Carrier of a gripper that folds cardboard cases. Datum: the robot's tool axis, in the carrier's upper face.

- Adapter above: bore 64, four M5 on a 74 circle at 45°, 4 mm pins at (±37, 0).
- Four suction cups below, M10 stems, at x = -42 and 98, y = -60 and 116.
- Hinge along x at y = -112, 20 above. Its two blocks, 12 wide, are centred at x = -79 and 114; M5 screws at y = -127 and -97, pins at -118 and -106.
- Lower stop's block below: M5 at (15, -105) and (15, -89).
- Upper stop: M10 x 1 at (15, -72).
- Valve above: M4 at (-42, 70) and (62, 70).
- A plate hangs from the hinge at y = -138. Between the blocks, keep 25 free for fingers.
- Blows: 1,330 N along +y on the lower stop, 30 below the datum; or 1,670 N down on the upper stop, with 970 N up on the left hinge block.
- Every gram costs payload.
- 1,500 a year.

All the neighbours bolt to one plane, so a flat plate does the job: 205 x 272 and 8 thick, in 6061-T6. Eight millimetres also gives the cups and the upper stop enough thread without inserts.

The blows decide the strength. The one on the lower stop acts 26 below the plate's middle, which makes 34.6 N m. The strip that carries the stop block is 44 wide, or 38.5 beside a screw hole: 34,600 / (38.5 x 64 / 6) = 84 MPa, about a third of yield.

The other lifts a hinge block, 36 before the root of a strip 22 wide: 970 x 36 / (22 x 64 / 6) = 149 MPa, about half of yield. Elsewhere seven windows take out 18,200 mm², or 0.39 kg, and leave ribs between the bolted places. A hole of 62 opens the middle under the adapter.

At the hinge the plate ends at y = -112, so 26 stays free before the hanging plate. Only two prongs, 14 wide, reach on under the blocks.

A laser cuts outline and windows; the holes that need position or thread are drilled, reamed and tapped in a jig. Anodised.

CAD program (CadQuery, mm):

```python
"""Frame. z = 0 is its lower face; the brief's datum lies in the upper one, at z = 8."""

import math
import cadquery as cq

CLEARANCE = {3: 3.4, 4: 4.5, 5: 5.5, 6: 6.6, 8: 9}
ADAPTER_BORE = 64
ADAPTER_BOLTS = (74, 5, 4, 16)
FRAME_T = 8
FRAME_X, FRAME_Y = (-85, 120), (-134, 138)
FRAME_PRONG = 14  # between two prongs the frame ends at the hinge's axis, a finger's width from the side plate
FRAME_WINDOWS = ((-35, -89, 56, 26), (68, -89, 62, 26), (80, 10, 58, 84), (-62, 10, 24, 84), (28, 106, 116, 44), (10, 61, 84, 26), (-64, 95, 20, 66))  # middle and size
TOP_CUPS = [(x, y) for y in (-60, 116) for x in (-42, 98)]
HINGE_Y = -112
BLOCK_T = 12
BLOCK_SCREWS = 15
BLOCK_DOWELS = 6
ABSORBER_D = 10
STOP_X = 15
UPPER_STOP_ARM = 40
STOP_BLOCK, STOP_BLOCK_SCREWS = (20, 30, 30), (-8, 8)
VALVE_AT = (10, 70)
VALVE_SCREWS = (-52, 52)


def polar(circle, angles):
    return [(circle / 2 * math.cos(math.radians(a)), circle / 2 * math.sin(math.radians(a))) for a in angles]


def bolt_circle(bolts):
    """Even places on a circle, half a step off the X axis, where the dowel sits."""
    return polar(bolts[0], [(k + 0.5) * 360 / bolts[2] for k in range(bolts[2])])


BLOCK_PLACES = [(x, HINGE_Y + y) for x in (FRAME_X[0] + BLOCK_T / 2, FRAME_X[1] - BLOCK_T / 2) for y in (-BLOCK_SCREWS, BLOCK_SCREWS)]
BLOCK_DOWEL_PLACES = [(x, HINGE_Y + y) for x, _ in BLOCK_PLACES[::2] for y in (-BLOCK_DOWELS, BLOCK_DOWELS)]
STOP_BLOCK_PLACES = [(STOP_X, HINGE_Y + STOP_BLOCK[1] / 2 + y) for y in STOP_BLOCK_SCREWS]
VALVE_PLACES = [(VALVE_AT[0] + x, VALVE_AT[1]) for x in VALVE_SCREWS]


def frame_outline():
    """The plate with its two prongs, its bore and its windows."""
    plate = (
        cq.Workplane("XY")
        .polyline([
            (FRAME_X[0], FRAME_Y[0]),
            (FRAME_X[0] + FRAME_PRONG, FRAME_Y[0]),
            (FRAME_X[0] + FRAME_PRONG, HINGE_Y),
            (FRAME_X[1] - FRAME_PRONG, HINGE_Y),
            (FRAME_X[1] - FRAME_PRONG, FRAME_Y[0]),
            (FRAME_X[1], FRAME_Y[0]),
            (FRAME_X[1], FRAME_Y[1]),
            (FRAME_X[0], FRAME_Y[1]),
        ])
        .close()
        .extrude(FRAME_T)
        .edges("|Z")
        .fillet(4)
    )
    plate = plate.cut(cq.Workplane("XY").circle(ADAPTER_BORE / 2 - 1).extrude(FRAME_T))
    for x, y, length, width in FRAME_WINDOWS:
        window = cq.Workplane("XY").rect(length, width).extrude(FRAME_T).edges("|Z").fillet(8)
        plate = plate.cut(window.translate((x, y, 0)))
    return plate


def frame_holes():
    """Diameter and places of the through holes; tapped holes are as wide as their thread."""
    return [(CLEARANCE[5], bolt_circle(ADAPTER_BOLTS) + BLOCK_PLACES + STOP_BLOCK_PLACES),
            (4, polar(ADAPTER_BOLTS[0], (0, 180)) + BLOCK_DOWEL_PLACES),
            (ABSORBER_D, [(STOP_X, HINGE_Y + UPPER_STOP_ARM)]),
            (10, TOP_CUPS), (4, VALVE_PLACES)]


frame = frame_outline()
for d, places in frame_holes():
    frame = frame.cut(cq.Workplane("XY").pushPoints(places).circle(d / 2).extrude(FRAME_T))

result = frame
```
